Two metal plates, 20 mm apart, form the rear knee of a rover's suspension arm and carry its bending. This filler keeps them apart and locates the bars during assembly. Two a year, used in full sun.

From the knee's centre, x toward the leg and y up:

- The plates' outline: (-60, -46), (-2, -48), (39, -77), (84, -25), (15, 38), (-60, 38), with 7 mm corners. The filler stays inside it.
- Two 20 mm square beams, centred at y = ±15, end at x = -23.6.
- A leg, 40 mm wide and 20 mm thick, slopes down at 41° on a line through the centre. It begins 30 mm along that line.
- M5 bolts cross at the centre and at (-50, 31.5), (62, -17) and (-42, -35).
- The beams' and leg's own bolts clamp metal only.
- Keep dirt out of the knee.

Since the plates carry the load, this piece needs shape more than strength. Printing gives the odd outline without tooling, and ASA stands the sun.

It fills the plates' full outline, 20 mm thick, which closes the knee to dirt. Slots for the beams and the leg have 0.15 mm of play a side, so the bars drop in and line up before any bolt is tight. A 9.7 mm tongue between the beams keeps them apart.

The middle would be dead weight, so it is hollowed to a 2 mm floor. Walls of at least 3 mm remain toward the bars. An 11.5 mm boss surrounds the centre bolt so that the plates cannot pinch together there, and a 2 mm rib steadies it. The other three bolts pass outside the hollow.

The part in FreeCAD (millimetres):

```python
"""Knee core."""

import math
import FreeCAD as App
import Part
from FreeCAD import Vector

CLEAR = {3: 3.4, 4: 4.5, 5: 5.5, 6: 6.6, 8: 8.4, 10: 10.5}  # clearance holes
WHEEL_R, AXLE_Y, PIVOT_Z, LEG_ANGLE = 140, 334, 302, 41
KNEE_Y = AXLE_Y - (PIVOT_Z - WHEEL_R) / math.tan(math.radians(LEG_ANGLE))
SLOT_SIZE = 20  # 20 series slotted extrusion
BEAM_LENGTH = 248
BEAM_RISE = 15
LEG_START = 30
BEAM_START = KNEE_Y - BEAM_LENGTH / 2


def polar(r, angle):
    return r * math.cos(math.radians(angle)), r * math.sin(math.radians(angle))


def on_leg(s, t):
    """A point of a knee, s down its leg and t above it."""
    c, n = polar(1, LEG_ANGLE)
    return s * c + t * n, t * c - s * n


def outline(points, height, radius=0, z=0):
    corners = [Vector(x, y, z) for x, y in points]
    face = Part.Face(Part.makePolygon(corners + corners[:1]))
    shape = face.extrude(Vector(0, 0, height))
    if radius:
        upright = [e for e in shape.Edges if e.BoundBox.ZLength > height / 2]
        shape = shape.makeFillet(radius, upright)
    return shape


def block(x, y, z):
    return Part.makeBox(x[1] - x[0], y[1] - y[0], z[1] - z[0], Vector(x[0], y[0], z[0]))


def holes(points, d):
    return [Part.makeCylinder(d / 2, 400, Vector(x, y, -200)) for x, y in points]


CORE_BOLTS = [(-50, 31.5), on_leg(58, 28), (-42, -35)]
CORE_FLOOR = 2
KNEE_POCKET = [(-20, -38), on_leg(27, -29), on_leg(27, 31), (13, 34), (-20, 34)]
REAR_KNEE = [(-60, -46), (-2, -48), on_leg(80, -33), on_leg(80, 36), (15, 38), (-60, 38)]
middle = CLEAR[5]

half = SLOT_SIZE / 2 + 0.15
core = outline(REAR_KNEE, SLOT_SIZE, 7)
for y in (-BEAM_RISE, BEAM_RISE):
    core = core.cut(block((-100, -BEAM_START), (y - half, y + half), (0, SLOT_SIZE)))
wide = SLOT_SIZE + 0.15
core = core.cut(outline([on_leg(LEG_START, -wide), on_leg(120, -wide), on_leg(120, wide), on_leg(LEG_START, wide)], SLOT_SIZE))

pocket = outline(KNEE_POCKET, SLOT_SIZE, 4, CORE_FLOOR)
pocket = pocket.cut(Part.makeCylinder(middle / 2 + 3, 2 * SLOT_SIZE))
pocket = pocket.cut(block((-60, 60), (-1, 1), (0, 2 * SLOT_SIZE)))  # a rib steadies the boss
core = core.cut(pocket)

for hole in holes(CORE_BOLTS, CLEAR[5]) + holes([(0, 0)], middle):
    core = core.cut(hole)

result = core.removeSplitter()
Part.show(result)
```
